A spraying drone carries 20 litres of crop chemical between two sloping rails. Datum: x rearward, y right, z up from the ground; symmetrical about y 0.
- It rests on two seats, 26 mm wide at y ±150, whose tops fall 12° rearward. M5 bolts come up square to them at y ±144.5, at x -53.9, z 531 and x 92.8, z 500.
- Each seat has a guide 40 mm long and 8 high at x 19.5, inner face at y ±154.7.
- Below the seats, rails leave y ±135, and the front frame and the battery's bay leave x -140 to 147; below z 355, pumps leave only x 97. The battery leans 5° forward, its front at x 140, z 541, and lifts out along that lean. Above z 560 the tank may reach forward into the canopy's notch, which narrows from y ±162 at x -116 to y ±64 at x -167; the canopy lifts straight off.
- Two filler rings, centred at x -5, y ±88.5, z 669, lean 11° outward. Their mouths are 162 x 82 mm; skirts 203 x 129 mm inside go over the necks. Six M3 screws hold each ring on a gasket, 2 mm above its neck: from the ring's centre, four at x ±86, y ±26 and two at x 0, y ±46.
- An outlet boss, 40 mm across, is welded under a floor at x -50, z 236, round a 25 mm hole.
- The level must be visible. Sun, jolts; 2,000 a year.

The shape is closed, wide above the rails and narrow between them, so no core could be drawn out of it. Rotational moulding needs none, and its tool suits 2,000 a year. HDPE resists the chemicals, can be welded to the outlet boss and, left uncoloured, lets the level show. Uncoloured HDPE turns brittle in the sun, so the powder must be a UV-stabilised grade. Litre marks are moulded 0.4 mm deep in the sides.

The wall is 3 mm and the main edges are rounded at 9 mm, so the powder coats them evenly. The shoulders lie on the seats and are waisted to y ±151 round the guides. Below, the belly tapers to a 50 mm sump, so the last liquid runs to the outlet.

The bolts need threads that can't leak. The wall therefore closes over four pockets, each shaped round a closed insert 8 mm across and 12 high with a 12 mm flange.

The necks are 196 x 116 mm and stand inside the rings' skirts. Their mouths are routed out after moulding, and the holes for outlet and ring screws are drilled. The top litres stand in the necks, so the 20 litres need a filling test.

CAD program (CadQuery, mm):

```python
"""Tank."""

import cadquery as cq

CLEAR = {2.9: 3.2, 3: 3.4, 3.5: 3.9, 4: 4.5, 5: 5.1, 6: 6.2}
MIDDLE = (21.5, 0, 465)  # the rails slope about this point
BODY_Y = 165
RAIL_W = 30
RAIL_H = 60
RAIL_SLOPE = 12
RAIL_Y = BODY_Y - RAIL_W / 2
TANK_WALL, TANK_ROUND, TANK_X, TANK_Y, TANK_TOP = 3, 9, (-125, 135), 158, 630
BROW, VALLEY, NECK_BLEND, BELLY_BLEND, NECK_EDGE, WAIST, TICKS = (-163, 62, 599), 619, 3, 3, 4.5, (-9.5, 48.5, 151), (-38, ((582, TANK_Y), (558, TANK_Y), (385, 130.6)))
SEAT_H = 19
SEAT_X = (-155, 130)
TANK_BOLTS, TANK_BOLT_Y, TANK_INSERT, INSERT_FLANGE = (-75, 75), RAIL_Y - 5.5, (8, 12), (12, 0.7)  # from under the rails into inserts that are moulded into the tank
OUTLET_X = -50
OUTLET_D = 50
OUTLET_Z = 222
SUMP_Z, SUMP_HOLE = OUTLET_Z + 14, 25  # the boss is spin-welded under the sump
LID_AT, LID_TILT = (-5, 88.5, 669), 11
NECK = (196, 116, 28)
MOUTH = (162, 82, 16)
RING_SCREWS = [(x, y) for x in (-86, 86) for y in (-26, 26)] + [(0, -46), (0, 46)]  # inside the ring's gasket
NECK_GAP = 2
SIDES = (-1, 1)
X, Y, Z = cq.Vector(1, 0, 0), cq.Vector(0, 1, 0), cq.Vector(0, 0, 1)
RAIL = cq.Location(cq.Vector(*MIDDLE), Y, RAIL_SLOPE)
LIDS = {side: cq.Location(cq.Vector(LID_AT[0], side * LID_AT[1], LID_AT[2]), X, -side * LID_TILT) for side in SIDES}


def plane_at(place, x, y, z):
    """The plane of a place, moved within it."""
    return cq.Plane(place * cq.Location(cq.Vector(x, y, z)))


def inset(size, by):
    """A rounded rectangle made smaller all round."""
    return cq.Sketch().rect(size[0] - 2 * by, size[1] - 2 * by).vertices().fillet(size[2] - by)


def trim(body, point, normal):
    """Cuts away what lies beyond a plane."""
    beyond = cq.Workplane(cq.Plane(cq.Vector(point), None, cq.Vector(normal))).rect(2000, 2000).extrude(2000)
    return body.cut(beyond)


def facet(a, b, c, outward):
    a, b, c = cq.Vector(a), cq.Vector(b), cq.Vector(c)
    normal = (b - a).cross(c - a).normalized()
    return a, normal if normal.dot(outward) > 0 else -normal


def seams(joined, *parts):
    """The edges of a joined body that lie on the skins of all its parts."""
    skins = [cq.Compound.makeCompound(part.shells().vals()) for part in parts]

    def is_seam(edge):
        middle = cq.Vertex.makeVertex(*edge.positionAt(0.5).toTuple())
        return all(skin.distance(middle) < 0.005 for skin in skins)

    return sorted(filter(is_seam, joined.edges().vals()), key=lambda edge: edge.positionAt(0.5).toTuple()[:2])


def rounded_block(box, facets, wall):
    """The right half of a faceted block with round edges, a wall smaller all round."""
    ((x0, x1), y, (z0, z1)), r = box, TANK_ROUND
    block = cq.Workplane(origin=(x0 + r, -OUTLET_D, z0 + r)).box(x1 - x0 - 2 * r, y - r + OUTLET_D, z1 - z0 - 2 * r, centered=False)
    for point, normal in facets:
        block = trim(block, cq.Vector(point) - cq.Vector(normal).normalized() * r, normal)
    grown = block.solids().val().shell([], r - wall)
    outside = max(grown.Shells(), key=lambda shell: shell.Area())
    # a flat end a little past the middle, for the blends to run out on
    return trim(cq.Workplane(obj=cq.Solid.makeSolid(outside)), (0, -OUTLET_D / 2, 0), -Y)


BROW_UNDERSIDE = [(BROW[0], 0, 585), (-106, 0, 542)]  # over the front frame


def tank_body(wall=0):
    (front, back), seat = TANK_X, plane_at(RAIL, 0, 0, RAIL_H / 2 + SEAT_H)
    brow, corner, crest = cq.Vector(*BROW), cq.Vector(-113, TANK_Y, 583), cq.Vector(-121, BROW[1], TANK_TOP - 4)
    shoulder = [(seat.origin, -seat.zDir), facet(brow, corner, brow + Z, -X), facet(brow, crest, brow - Y, Z), facet(brow, corner, crest, Z), (crest + Z * 2, (0, 0.25, 1)), ((0, 0, VALLEY), (0, -0.16, 1)),
                facet((-110, TANK_Y, 598), (115, TANK_Y, 577), (-110, 146, 609), Z), ((back, TANK_Y - 16, 0), (1, 1, 0)), ((back, 0, 585), (1, 0, 0.35)),
                facet(*BROW_UNDERSIDE, cq.Vector(*BROW_UNDERSIDE[0]) + Y, -Z)]
    belly = [((front + 4, 100, 0), (-1, 1, 0)), ((122, 0, 470), (1, 0, -0.5)), ((50, 131, 0), (1, 1.4, 0)), ((0, 132, 530), (0, 1, -0.01)),
             ((0, 131, 352), (0, 1, -0.9)), ((front + 4, 0, 335), (-1, 0, -0.5)), ((62, 0, 346), (1, 0, -0.72))]

    upper = rounded_block(((BROW[0], back), TANK_Y, (470, TANK_TOP + 10)), shoulder, wall)
    neck = (
        cq.Workplane()
        .placeSketch(inset(NECK, wall + 0.8))
        .extrude(130, taper=-1)
        .rotate((0, 0, 0), (1, 0, 0), 180)
        .translate((LID_AT[0], LID_AT[1], 700))
    )
    top = plane_at(LIDS[1], 0, 0, -NECK_GAP - wall)
    neck = trim(neck, top.origin, top.zDir).faces(">Z").edges().fillet(NECK_EDGE - wall)
    body = upper.union(neck)
    body = body.newObject(seams(body, upper, neck)).fillet(NECK_BLEND + wall)

    x0, x1, y = WAIST[0] - wall / 4, WAIST[1] + wall / 4, WAIST[2] - wall
    waist = [(x0 - 14, y + 14), (x0 + 14, y), (x1 - 14, y), (x1 + 14, y + 14)]
    upper = body.cut(cq.Workplane(origin=(0, 0, 480)).polyline(waist).close().extrude(180))

    lower = rounded_block(((front + 4, back - 16), 140, (252, 570)), belly, wall)
    body = upper.union(lower)
    blend = [edge for edge in seams(body, upper, lower) if edge.positionAt(0.5).y > 0]
    body = body.newObject(blend).fillet(BELLY_BLEND + wall)

    for x in TANK_BOLTS:
        for d, high in (TANK_INSERT, INSERT_FLANGE):
            # the wall closes over each insert
            base = plane_at(RAIL, sum(SEAT_X) / 2 + x, TANK_BOLT_Y, RAIL_H / 2 + SEAT_H - 1)
            boss = cq.Workplane(base).circle(d / 2 + wall).extrude(high + wall + 1)
            if wall:
                boss = boss.faces(">Z").edges().fillet(wall)
            body = body.cut(boss)

    body = trim(body, (0, 0, 0), -Y)
    body = body.union(body.mirror("XZ"))

    sump = cq.Workplane(obj=cq.Solid.makeCylinder(OUTLET_D / 2 - wall, 270 - SUMP_Z - wall, cq.Vector(OUTLET_X, 0, 270), -Z))
    joined = body.union(sump)
    joined = joined.newObject(seams(joined, body, sump)).fillet(2 + wall)
    return joined.edges("<Z").fillet(NECK_EDGE - wall)


def tank_skin():
    """The outside, with its litre marks."""
    skin = tank_body()
    for side in SIDES:
        for z, y in TICKS[1]:
            skin = skin.cut(cq.Workplane(origin=(TICKS[0], side * (y + 0.3), z)).box(10, 1.4, 1.2))
    return skin


tank = tank_skin().cut(tank_body(TANK_WALL))
for side in SIDES:
    mouth = cq.Workplane(cq.Plane(LIDS[side])).placeSketch(inset(MOUTH, 0)).extrude(-NECK_GAP - TANK_WALL - 1)
    screws = (
        cq.Workplane(plane_at(LIDS[side], 0, 0, -NECK_GAP))
        .pushPoints(RING_SCREWS)
        .circle(CLEAR[3] / 2)
        .extrude(-TANK_WALL - 1)
    )
    tank = tank.cut(mouth).cut(screws)
tank = tank.cut(cq.Workplane(origin=(OUTLET_X, 0, SUMP_Z)).circle(SUMP_HOLE / 2).extrude(TANK_WALL + 1))

result = tank
```
